The head of a hand-posed display figure turns on this part, which stands on the chest frame and passes up through a plastic neck. The head weighs 1.6 kg with its helmet. It must stay where it is turned and stop at 60° each way. One is required.

Heights are above the frame plate.
- Frame plate: 6 mm steel with a D-shaped hole, 16.3 mm across, its flat 6.45 mm from the axis. A 2.5 mm washer and a thin M12 nut fit below.
- Plastic neck: bore 20.6 mm, top at 94 mm. It stands on the chest's plastic roof, which lies from 1 to 4 mm and has a 22 x 24 mm opening for the post. Neither may be clamped.
- On top, in order: a 2 mm friction ring, the 6 mm head plate with a 14 mm bore, another 2 mm ring, a 4 mm pressure plate, disc springs of 12.2 mm bore (4.2 mm high) and a 14.4 mm M12 lock nut. The rings are 48 mm across.
- A 6 mm dowel, 17 mm behind the axis, runs in the head plate's slot. The D-hole's flat faces the back too. The dowel is 30 mm long: its top is level with the pressure plate's, and its lower end sits 6 mm deep in a hole in the plastic neck.
- The joint slips at 3.6 N m.

All but the spigot's flat and the dowel's hole is round about one axis, so this is a turned part; those two are milled and drilled afterwards. Free-cutting steel 11SMnPb30 machines quickly and carries the M12 threads; zinc is enough indoors.

A 20 mm shank, 95 mm long, holds the 48 mm flange 1 mm above the plastic neck. The nut below then clamps steel on steel. Under the shank, a 16 mm spigot with a flat 6.3 mm from the axis sits in the D-hole. It is 5 mm long in the 6 mm plate, so it never bottoms on the washer. The flat stops the post from turning when the head slips or the nut is tightened.

The flange is 9 mm thick and backs the whole friction ring. It is reamed to 5.98 mm for the press-fitted dowel.

The journal is 13.95 mm across and 12 mm long. The stack is 14 mm, so the journal ends inside the pressure plate, which can follow as the rings wear. The upper stud is 38 mm long, 5 mm more than stack, springs and nut need.

The part in CadQuery (millimetres):

```python
"""Neck post."""

import cadquery as cq

wall = 3
plate_t = 6
core_d = 12
pivot_flange_d, ring_t, pressure_t = 48, 2, 4
pivot_stub, pivot_stud, journal_d, journal_play = 20, 38, 14, 0.05
neck_spigot_d, neck_spigot_l, neck_flat = 16, 5, 6.3  # its flat clocks the neck post in the frame
pivot_stack = 2 * ring_t + plate_t + pressure_t
journal_l = pivot_stack - 2  # it ends inside the pressure plate, which slides on it: thin sheet may take 1.1 of the 2, and wear the rest
stop_r = 17
stop_seat_d = 5.98
neck_h = 90
neck_post_d = 20
neck_flange_t = 9
frame_gap = 1
neck_post_l = neck_h + wall + 2 * frame_gap  # the post clears neck box and chest, and is drawn onto steel only
thread_lead = 1.2


def pivot_profile(flange_t, shank_l):
    """(r, z) of a pivot, from the end of its M12 stud to the end of its M12 stub; the friction face is z = 0."""
    r, flange, end = core_d / 2, pivot_flange_d / 2, -flange_t - shank_l
    journal = (journal_d - journal_play) / 2
    shank = [(neck_post_d / 2, -flange_t), (neck_post_d / 2, end), (neck_spigot_d / 2, end), (neck_spigot_d / 2, end - neck_spigot_l)] if shank_l else []
    return [(0, pivot_stud), (r - thread_lead, pivot_stud), (r, pivot_stud - thread_lead), (r, journal_l),
            (journal - 0.4, journal_l), (journal, journal_l - 0.4), (journal, 0),
            (flange - 0.5, 0), (flange, -0.5), (flange, 0.5 - flange_t), (flange - 0.5, -flange_t), *shank,
            (r, end - neck_spigot_l * bool(shank_l)), (r, end - pivot_stub + thread_lead), (r - thread_lead, end - pivot_stub), (0, end - pivot_stub)]


neck_post = (neck_flange_t, neck_post_l)


def pivot(sizes):
    return (
        cq.Workplane("XZ")
        .polyline(pivot_profile(*sizes))
        .close()
        .revolve(360, (0, 0), (0, 1))
        .copyWorkplane(cq.Workplane("XY"))
        .pushPoints([(0, stop_r)])
        .hole(stop_seat_d, sizes[0] + 1)
    )


flat = cq.Workplane("XY", origin=(0, neck_flat, -neck_flange_t - neck_post_l - neck_spigot_l)).box(
    neck_spigot_d, neck_spigot_d, neck_spigot_l, centered=(True, False, False)
)

result = pivot(neck_post).cut(flat)
```
